- Joins one drive wheel and its gearmotor to the rocking carriage of a tow robot. 400 a year.
- From the wheel's axis: x towards the motor, y up; the ground is at y −75.
- Bearing housing: 56 mm spigot at the origin, 88 mm flange, four M6 on a 70 circle.
- Gearhead: 90 square, four M8 on a 104 circle; a 40 mm sprocket hub turns within the plate's thickness.
- Chain: 42 links of 9.525 mm over two 17-tooth sprockets, so the motor's axis is at x 119; wear must be taken up.
- Two 12 mm carriage plates butt against it at x ±65.2: M6 at y −28 and 38, a 6 mm dowel at y 5.
- A chain guard is screwed on from above, M4 at x 100 and 134.
- Load: 535 N at the tyre, 55 mm outboard; chain pull to 2.3 kN.

Wheel and motor share one plate, so the chain's 2.3 kN stays inside it and never reaches the carriage joints. It is 10 mm S235, laser-cut to 242 x 105 mm. The lower edge stays 25 mm off the ground.

The laser is not accurate enough for the housing's seat, so that bore and the two dowel holes are machined in one set-up. The dowels place the plate and the M6 screws only clamp.

The gearhead's four holes and the 50 mm opening round the sprocket hub are slots, 3 mm longer than wide. Sliding the motor outward by 3 mm takes up 6 mm of chain, 1.5 % of its 400 mm.

The thickness also serves the threads: M6 for the housing gets ten turns, and the guard's M4 holes in the top edge keep 3 mm of steel on each side.

The model, in build123d:

```python
"""Wheel plate."""

import math
from build123d import *

SLIDER_L = 116
ROCKER_FLANGE_T = 1
ROCKER_FLOAT = 0.2
ROCKER_X, ROCKER_T = SLIDER_L / 2 + ROCKER_FLANGE_T + ROCKER_FLOAT, 12  # the rocker plates' inner faces
ROCKER_SCREW_YS = (-28, 38)
ROCKER_DOWEL_Y = 5
PLATE_T = 10
PLATE_BACK, PLATE_FRONT, PLATE_LOW, PLATE_HIGH = 74, 168, 50, 55
GEARHEAD_PCD = 104
TENSION = 3
SHAFT_OPENING = 50
HOUSING_D = 56
HOUSING_PCD = 70
GUARD_SCREWS = (100, 134)
LEAD_IN = 0.5  # chamfer at the mouth of a seat
PITCH = {3: 0.5, 4: 0.7, 5: 0.8, 6: 1, 8: 1.25, 10: 1.5}
CLEAR = {3: 3.4, 4: 4.5, 5: 5.5, 6: 6.6, 8: 9, 10: 11, 12: 13.5}
SPROCKET_PITCH = 9.525  # chain pitch
SPROCKET_N = 17  # teeth
CHAIN_PITCH = SPROCKET_PITCH  # pitch
CHAIN_LINKS = 42  # length in pitches, an even number
CHAIN_N1 = SPROCKET_N  # teeth of sprocket 1
CHAIN_C = (CHAIN_LINKS - CHAIN_N1) * CHAIN_PITCH / 2  # distance between the sprockets' axes
UP = (0, 0, 1)
LEFT = (0, 1, 0)


def sin(degrees):
    return math.sin(math.radians(degrees))


def cos(degrees):
    return math.cos(math.radians(degrees))


def grid(dx, dy, at=(0, 0)):
    """The corners of a rectangle; a side of 0 gives a pair."""
    return [(at[0] + x, at[1] + y) for x in sorted({-dx / 2, dx / 2}) for y in sorted({-dy / 2, dy / 2})]


def circle(d, count, start=0, at=(0, 0)):
    return [(at[0] + d / 2 * cos(start + 360 * k / count), at[1] + d / 2 * sin(start + 360 * k / count)) for k in range(count)]


def outline(corners):
    """A polygon of (x, y) or (x, y, corner radius)."""
    with BuildSketch() as sketch:
        with BuildLine():
            Polyline([c[:2] for c in corners], close=True)
        make_face()
        for c in corners:
            if len(c) > 2:
                fillet(sketch.vertices().sort_by_distance((*c[:2], 0))[0], c[2])
    return sketch.sketch


def half_section(*points):
    """A turned piece's section, as (diameter, z)."""
    return Plane.XZ * outline([(d / 2, z) for d, z in points])


def discs(*groups):
    """Round holes in groups of (diameter, places)."""
    with BuildSketch() as sketch:
        for d, places in groups:
            with Locations(*places):
                Circle(d / 2)
    return sketch.sketch


def mouths(part, d, z):
    """The rims of the holes of one diameter, at one height."""
    return [e for e in part.edges().filter_by(GeomType.CIRCLE) if abs(2 * e.radius - d) < 0.001 and abs(e.arc_center.Z - z) < 0.001]


def blind_hole(d, depth, core, deep):
    """A reamed or tapped hole from z = 0 down, with its drill's run-out."""
    with BuildPart() as hole:
        revolve(half_section((0, 0), (d, 0), (d, -depth), (core, -depth), (core, -deep), (0, -deep - 0.3 * core)), Axis.Z)
    return hole.part


def tapped_hole(d, depth):
    return blind_hole(d, depth, d - PITCH[d], depth + 3 * PITCH[d])


CARRIAGE_HOLES = [p for y in ROCKER_SCREW_YS for p in grid(2 * ROCKER_X + ROCKER_T, 0, (0, y))]
DOWEL_HOLES = grid(2 * ROCKER_X + ROCKER_T, 0, (0, ROCKER_DOWEL_Y))
HOUSING_HOLES = circle(HOUSING_PCD, 4, 45)
GEARHEAD_HOLES = circle(GEARHEAD_PCD, 4, 45)


def at(origin, z=UP, x=None):
    """A place whose z points the given way."""
    return Plane(origin, x_dir=x, z_dir=z).location


with BuildPart() as plate:
    with BuildSketch():
        with Locations(((PLATE_FRONT - PLATE_BACK) / 2, (PLATE_HIGH - PLATE_LOW) / 2)):
            RectangleRounded(PLATE_FRONT + PLATE_BACK, PLATE_HIGH + PLATE_LOW, 6)
        add(discs((HOUSING_D, [(0, 0)]), (6, HOUSING_HOLES + DOWEL_HOLES), (CLEAR[6], CARRIAGE_HOLES)), mode=Mode.SUBTRACT)
        with Locations((CHAIN_C + TENSION / 2, 0)):  # the gearmotor slides outward to take up the chain
            SlotCenterToCenter(TENSION, SHAFT_OPENING, mode=Mode.SUBTRACT)
            with Locations(*GEARHEAD_HOLES):
                SlotCenterToCenter(TENSION, CLEAR[8], mode=Mode.SUBTRACT)
    extrude(amount=PLATE_T)
    chamfer(mouths(plate, HOUSING_D, PLATE_T), LEAD_IN)
    with Locations(*[at((x, PLATE_HIGH, PLATE_T / 2), LEFT) for x in GUARD_SCREWS]):
        add(tapped_hole(4, 8), mode=Mode.SUBTRACT)

result = plate.part
```
